The base of a ceiling robot is an aluminium box, open at the top. This part closes it and carries two removable connection panels. Datum: the box's centre, x along its length.

- It drops into a recess of 146.6 x 114.6 mm with 8.15 mm corner chamfers, whose ends are rounded to a radius of 5.3 mm, and ends flush with the rim. The recess is milled as deep as the lid needs.
- Four M3 threads in the box, at (±66, ±50).
- The panels are held by M4 screws from above, with no loose nuts: one at (-68.5, ±31) and (-9.5, ±31), the other at (2, ±43) and (68.5, ±43).
- The second panel lies flat over x -3 to 73, y ±49.
- Parts hanging from the panels need free passage: x -62 to -14, y ±35, and x 10 to 67, y ±39. Their corners may be rounded by 8 mm.
- An M4 earth stud, and bare contact with the box.
- Indoor use; 800 a year.

The lid is mostly two holes with a frame round them, and that frame has to hold eight panel screws. I cut it by laser from 4.76 mm mild steel. That gives an M4 thread nearly seven turns, so the panels screw straight into the lid.

The outline is 146 x 114 mm, which leaves 0.3 mm all round in the recess. The openings are 50 x 72 and 60 x 78 mm, with 8 mm corner radii. Between them stays a web 21 mm wide. It carries four of the panel screws, two of them at its ends, and the earth stud at (2, 0).

The M3 screws at x = 66 lie partly under the second panel, so all four are countersunk flush. The lid is powder-coated, but the countersinks, the seats on the box and a spot round the stud are masked, because the earth current passes there.

The model, in CadQuery:

```python
"""Box lid."""

import cadquery as cq

HEAVY = 4.76
CLEAR = {3: 3.4, 4: 4.5, 5: 5.5, 6: 6.6}
SINK_D = 6.8  # takes an ISO 10642 M3 head


def both(*spots):
    """Each spot, and its twin on the other side of the x axis."""
    return [(x, side * y) for x, y in spots for side in (1, -1)]


BOX_L = 152
BOX_W = 120
BOX_WALL = 3
BOX_PORTS = both((66, 50), (-66, 50))
LID_CHAMFER = 8
GLAND_OPENING = (-39, 50, 72)
USER_OPENING = (37, 60, 78)
GLAND_SCREWS, USER_SCREWS = both((-68.5, 31), (-9.5, 31)), both((2, 43), (68.5, 43))
LID_EARTH = (2, 0)


def window(size, radius):
    """A rounded rectangle centred on the x axis: its middle, length and width."""
    return (
        cq.Workplane("XY")
        .center(size[0], 0)
        .rect(size[1], size[2])
        .extrude(HEAVY)
        .edges("|Z")
        .fillet(radius)
    )


lid = (
    cq.Workplane("XY")
    .rect(BOX_L - 2 * BOX_WALL, BOX_W - 2 * BOX_WALL)
    .extrude(HEAVY)
    .edges("|Z")
    .chamfer(LID_CHAMFER)
    .edges("|Z")
    .fillet(5)
    .cut(window(GLAND_OPENING, 8))
    .cut(window(USER_OPENING, 8))
)

lid = (
    lid.faces(">Z")
    .workplane(origin=(0, 0, HEAVY))
    .pushPoints(BOX_PORTS)
    .cskHole(CLEAR[3], SINK_D, 90)
)

lid = (
    lid.faces(">Z")
    .workplane(origin=(0, 0, HEAVY))
    .pushPoints(GLAND_SCREWS + USER_SCREWS + [LID_EARTH])
    .hole(4)
)

result = lid
```
